The rear axle of a tracked toy is driven by a gear that a child slides on by hand, without tools, and that must then stay in place. Please design that gear.

The axle is a hexagon rod, 5.3 mm across flats. Measured from the inner face of the rail that will close this end, the hexagon ends at 0.2 mm, and its last neck, 4.4 mm in diameter and about 2 mm long, is centred at 3.0 mm. The gear arrives from the rod's other end.

Its mate is acetal: 14 teeth, module 1, shift +0.2, between 11.9 and 15.5 mm from the rail, at 19.1 mm centres. The mate turns at 72 rpm and the axle must turn at 42. The floor is 17 mm below the axle, and a fixed tube is 15 mm above it. A stalled motor puts 7 N on the teeth. Floor dust is normal. Yearly need: 100,000.

The speeds give 14 x 72 / 42 = 24 teeth. With a shift of -0.2 the gear is 25.6 mm across, so it runs 4.2 mm above the floor. PA6 suits the acetal mate, and it also bends well, which the fastening needs.

Two fingers reach from the gear's face to the rod's last neck. Their square barbs drop 0.35 mm below the flats there and stop the gear from going back. The longer finger ends 0.3 mm from the rail, so the gear cannot travel on either. Each finger is 1.7 mm thick at its root and 8.2 mm long to the barb. Sliding along the rod strains it by 1.5 x 1.7 x 0.35 / 8.2² = 1.3 %, which PA6 stands.

The other finger is 0.8 mm shorter, because it carries the gate's scar. The bore is 5.4 mm across flats. Both faces are cored to a 1.2 mm web with six holes.

CAD program (FreeCAD, mm):

```python
"""Axle gear.

z = 0 is the end of the teeth that lies 15.5 mm from the rail, and z runs toward the rail.
RAIL_X and COARSE_X count from the middle of the rod.
"""

import math
import FreeCAD as App
import Part
from FreeCAD import Vector

WALL = 1.2
DRAFT = 1
RIB_DRAFT = 0.5  # deep ribs, bores and cores
LEAD = 0.3  # lead-in of pegs and bores
PLAY = 0.2  # on the diameter of what turns
SLIP = 0.1  # on the diameter of what only locates
BARB = 0.3  # of catches on springy arms
ROD_AF = 5.3
ROD_PITCH = 8
GEAR_FINGER_W, GEAR_FINGER_T = 3.1, 1.7  # at their roots
FINGER_TAPER = 3  # degrees on each side
RAIL_X = 23
COARSE = 1
COARSE_SHIFT = 0.2
BACKLASH = 0.12
AXLE_TEETH = 24
COARSE_X, COARSE_W = 7.5, 3.6
GATE_SUNK = 0.8


def polar(radius, angle, z=0):
    return Vector(radius * math.cos(math.radians(angle)), radius * math.sin(math.radians(angle)), z)


def outline(points):
    return Part.Face(Part.makePolygon(points + points[:1]))


def rounds(spots, d, z0, z1, angle=0):
    """A round boss or hole at each spot, d across at z0."""
    height, way = abs(z1 - z0), Vector(0, 0, z1 - z0)
    solids = []
    for spot in spots:
        base = Vector(spot.x, spot.y, z0)
        if angle:
            solids.append(Part.makeCone(d / 2, d / 2 - height * math.tan(math.radians(angle)), height, base, way))
        else:
            solids.append(Part.makeCylinder(d / 2, height, base, way))
    return solids


def hex_bore(across, z0, z1):
    """A hexagon bore of that size, with a lead-in at z0."""
    lead_in = rounds(MIDDLE, across * 1.22, z0, z0 + math.copysign(across * 0.13, z1 - z0), 45)
    prism = outline([polar(across / math.sqrt(3), 60 * k, z0) for k in range(6)]).extrude(Vector(0, 0, z1 - z0))
    return lead_in + [prism]


def teeth(count, module, shift):
    """Involute teeth of 20 degrees, the first on +x."""
    pitch = module * count / 2
    base, root, tip = pitch * math.cos(math.radians(20)), pitch + module * (shift - 1.25), pitch + module * (shift + (1 if count > 10 else 0.85))
    involute = lambda r: math.tan(math.acos(base / r)) - math.acos(base / r)
    thick = module * (math.pi / 2 + 2 * shift * math.tan(math.radians(20)) - BACKLASH)
    half = lambda r: math.degrees(thick / (2 * pitch) + involute(pitch) - involute(max(r, base)))
    foot = max(root, base)
    edges = []
    for k in range(count):
        turn = 360 / count * k
        right, left = [[polar(r, turn + side * half(r)) for r in (root, foot, (foot + tip) / 2, tip)] for side in (-1, 1)]
        if foot > root:
            edges.append(Part.LineSegment(right[0], right[1]).toShape())
        edges.append(Part.Arc(right[1], right[2], right[3]).toShape())
        edges.append(Part.LineSegment(right[3], left[3]).toShape())
        edges.append(Part.Arc(left[3], left[2], left[1]).toShape())
        if foot > root:
            edges.append(Part.LineSegment(left[1], left[0]).toShape())
        edges.append(Part.LineSegment(left[0], polar(root, turn + 360 / count - half(root))).toShape())
    return Part.Face(Part.Wire(edges))


MIDDLE = [Vector(0, 0, 0)]


def coarse_gear(count, shift, across, hub_from, hub_to):
    """Module 1, with a hexagon bore, cored from both sides to a middle web with six holes."""
    hub, rim = across + 3.4, COARSE * (count / 2 - 2.8)
    gear = teeth(count, COARSE, shift).extrude(Vector(0, 0, COARSE_W))
    for z, way in ((0, 1), (COARSE_W, -1)):
        gear = gear.cut(rounds(MIDDLE, 2 * rim, z, z + way * (COARSE_W - WALL) / 2, 10))
    gear = gear.cut(rounds([polar((rim + hub / 2) / 2, 60 * k) for k in range(6)], (rim - hub / 2) * 0.6, 0, COARSE_W))
    gear = gear.fuse(rounds(MIDDLE, hub, COARSE_W / 2, hub_from, RIB_DRAFT))
    gear = gear.fuse(rounds(MIDDLE, hub, COARSE_W / 2, hub_to, RIB_DRAFT)).removeSplitter()
    return gear.cut(hex_bore(across, hub_from, hub_to))


GEAR_CATCH = 2.5 * ROD_PITCH - COARSE_X  # the middle of the rod's last neck
GEAR_BARB, GEAR_FINGER_END = GEAR_CATCH - 0.7, RAIL_X - LEAD - COARSE_X


def clipped_gear(count, shift):
    """It slides along the kit's rod fingers first, until their square barbs snap into the last neck. The longer one's tip then stands at the rail."""
    flat = (ROD_AF + SLIP) / 2
    barb = ROD_AF / 2 - BARB - SLIP / 2
    gear = coarse_gear(count, shift, 2 * flat, -1, COARSE_W)

    finger = [(flat, COARSE_W), (flat + GEAR_FINGER_T, COARSE_W), (flat + WALL, GEAR_FINGER_END), (flat + PLAY, GEAR_FINGER_END), (flat, GEAR_CATCH + 1),
              (barb, GEAR_CATCH + 0.2), (barb, GEAR_BARB), (flat - SLIP / 2, GEAR_BARB)]
    root = GEAR_FINGER_W / 2
    end = root - (GEAR_FINGER_END - COARSE_W) * math.tan(math.radians(FINGER_TAPER))
    taper = outline([Vector(x, -ROD_AF, z) for x, z in ((-root, COARSE_W), (root, COARSE_W), (end, GEAR_FINGER_END), (-end, GEAR_FINGER_END))])
    taper = taper.extrude(Vector(0, 2 * ROD_AF, 0))
    envelope = rounds(MIDDLE, 2 * (flat + GEAR_FINGER_T) - SLIP / 2, COARSE_W, GEAR_FINGER_END, DRAFT)[0]
    fingers = []
    for side in (-1, 1):
        profile = outline([Vector(-GEAR_FINGER_W, side * y, z) for y, z in finger])
        fingers.append(profile.extrude(Vector(2 * GEAR_FINGER_W, 0, 0)).common(taper).common(envelope))
    gear = gear.fuse(fingers).removeSplitter()

    # the finger with the gate's scar is shorter
    return gear.cut(Part.makeBox(2 * ROD_AF, ROD_AF, GATE_SUNK, Vector(-ROD_AF, 0, GEAR_FINGER_END - GATE_SUNK)))


result = clipped_gear(AXLE_TEETH, -COARSE_SHIFT)
Part.show(result)
```
